This piece ends a pool robot's brush roller, carries it in its bearing and passes torque between the roller and its track wheel. Distances count outward from the robot's middle, in mm. The roller tube ends at 153; its bore is 46, with eight inward folds, each 8.6 wide and reaching in to a radius of 18.8. Soft brush strips on the tube end at 152.7; their base reaches a radius of 27.5, and they mustn't creep outward.

The bearing is a plain wet bush whose bore narrows outward from 20.3 to 20.1, with its inner face at 156.5 and its outer end at 167.1. The wheel's hub has a hexagonal bore that narrows from 11.15 across flats at 166.5 to 10.8 at 182, and a 3.9 mm thread-forming screw holds it from outside. A jam can put 6.7 N m through the joint. The tube must fill with pool water and trap no air. We need 120,000 a year.

The stub is a running journal and a torque key in one, so I mould it in acetal, which slides well when wet and swells little.

Four fingers, 12 mm long, stand in every second gap between the tube's folds. At the flange they leave 0.5 mm to the fold on either side, so the folds carry the torque; 6.7 N m is about 80 N on each finger. The fingers' 46.08 mm diameter only centres the stub in the 46 mm bore, and their tips taper to lead in.

A 3 mm flange, 56 mm across, covers the end of the brush strips' base. It leaves 0.5 mm to the bush. The journal is 20 mm, with 0.3 mm play for water, and is hollow to keep the wall even.

Outside it an 11 mm hexagon drives the wheel. Journal and hexagon narrow outward by 0.6° a side, as their bores do. At 6.7 N m it sees about 28 MPa in shear at its root, where it is cored to 6 mm. It ends 0.2 mm short of the wheel's web, so the screw clamps the wheel. Four 5 mm holes in the flange flood the tube. They lie at a radius of 20.5 mm, in the four gaps without fingers, and touch the bore's wall at 23. With a finger in every gap they could reach out only to 19.3, and in a level roller about 9 cm³ of air would stay above them, where there must be none. The stub at the tube's other end is pushed in with its fingers in the gaps that have holes here, so each of the eight gaps opens at one end. What air clings beside the folds leaves as the roller turns.

CAD program (CadQuery, mm):

```python
"""Roller stub."""

import math
import cadquery as cq

DRAFT = 1  # degrees, moulded walls
FINE_DRAFT = 0.6  # degrees, journal, hexagon and screw hole
PILOT = 3.1
WEB_IN = 182
TUBE_D, TUBE_WALL, TUBE_HALF, STRIPS = 50, 2, 153, 8
KEY_W = 4.6
JOURNAL_D = 20
HEX_AF = 11
HUB_IN = 166.5
FLOOD_D, FLOOD_R = 5, 20.5  # holes in the flange that let water into the tube; they touch its bore's wall, to leave no air


def slope(degrees):
    return math.tan(math.radians(degrees))


def cone(d, z0, z1, draft=DRAFT):
    """A boss or core pin along z, d across at z0 and narrower toward z1."""
    height = abs(z1 - z0)
    return cq.Workplane(obj=cq.Solid.makeCone(
        d / 2, d / 2 - height * slope(draft), height, cq.Vector(0, 0, z0), cq.Vector(0, 0, z1 - z0)))


def pilot(z0, z1, d=PILOT, draft=FINE_DRAFT):
    """A cored hole for a thread-forming screw, d across where that grips, with its lead-in at z0."""
    return cone(d + 10 * slope(draft), z0, z1, draft).union(cone(d + 1, z0, z0 + math.copysign(0.6, z1 - z0), 45))


def rib(x0, x1, thick, z0, z1, draft=DRAFT):
    """A straight rib or slot with round ends, from x0 to x1, thick at z1 and narrower toward z0."""
    run, wide = x1 - x0, thick - 2 * abs(z1 - z0) * slope(draft)
    return (
        cq.Workplane("XY", origin=((x0 + x1) / 2, 0, z0))
        .slot2D(run + wide, wide)
        .workplane(offset=z1 - z0)
        .slot2D(run + thick, thick)
        .loft(ruled=True)
    )


def turned(*profile):
    """The profile (r, z) revolved about z."""
    return cq.Workplane("XZ").polyline(profile).close().revolve(360, (0, 0, 0), (0, 1, 0))


def hexagon(across, z0, z1):
    return (
        cq.Workplane("XY", origin=(0, 0, z0))
        .polygon(6, across / math.cos(math.pi / 6))
        .extrude(z1 - z0, taper=FINE_DRAFT)
    )


plug, flange, bore = TUBE_D / 2 - TUBE_WALL + 0.04, TUBE_HALF + 3, JOURNAL_D / 2 - 3
slot = rib(plug - 3, plug + 5, KEY_W + 2 * TUBE_WALL + 1, TUBE_HALF - 12, TUBE_HALF, -DRAFT)
stub = turned((plug - 0.8, TUBE_HALF - 12), (plug, TUBE_HALF - 7), (plug, TUBE_HALF),
              (plug - 2.6, TUBE_HALF), (plug - 2.4, TUBE_HALF - 12))
for i in range(STRIPS):  # slots for the tube's folds
    stub = stub.cut(slot.rotate((0, 0, 0), (0, 0, 1), i * 360 / STRIPS))
for i in range(4):  # no fingers at the flood holes; the stub at the tube's other end has its own here
    stub = stub.cut(slot.rotate((0, 0, 0), (0, 0, 1), 180 / STRIPS + i * 90))
stub = stub.union(
    turned((bore, TUBE_HALF), (TUBE_D / 2 + 3, TUBE_HALF), (TUBE_D / 2 + 3, flange), (JOURNAL_D / 2, flange),
           (JOURNAL_D / 2 - (HUB_IN - flange) * slope(FINE_DRAFT), HUB_IN - 0.6), (JOURNAL_D / 2 - 0.7, HUB_IN),
           (0, HUB_IN), (0, HUB_IN - 3), (bore - 0.2, HUB_IN - 3)))
stub = stub.cut(
    cq.Workplane("XY", origin=(0, 0, TUBE_HALF))
    .polarArray(FLOOD_R, 180 / STRIPS, 360, 4)
    .circle(FLOOD_D / 2)
    .extrude(flange - TUBE_HALF)
)
stub = stub.union(hexagon(HEX_AF, HUB_IN, WEB_IN - 0.2))
stub = stub.cut(pilot(WEB_IN - 0.2, HUB_IN + 2)).cut(cone(6, HUB_IN - 3, HUB_IN + 2.5))

result = stub
```
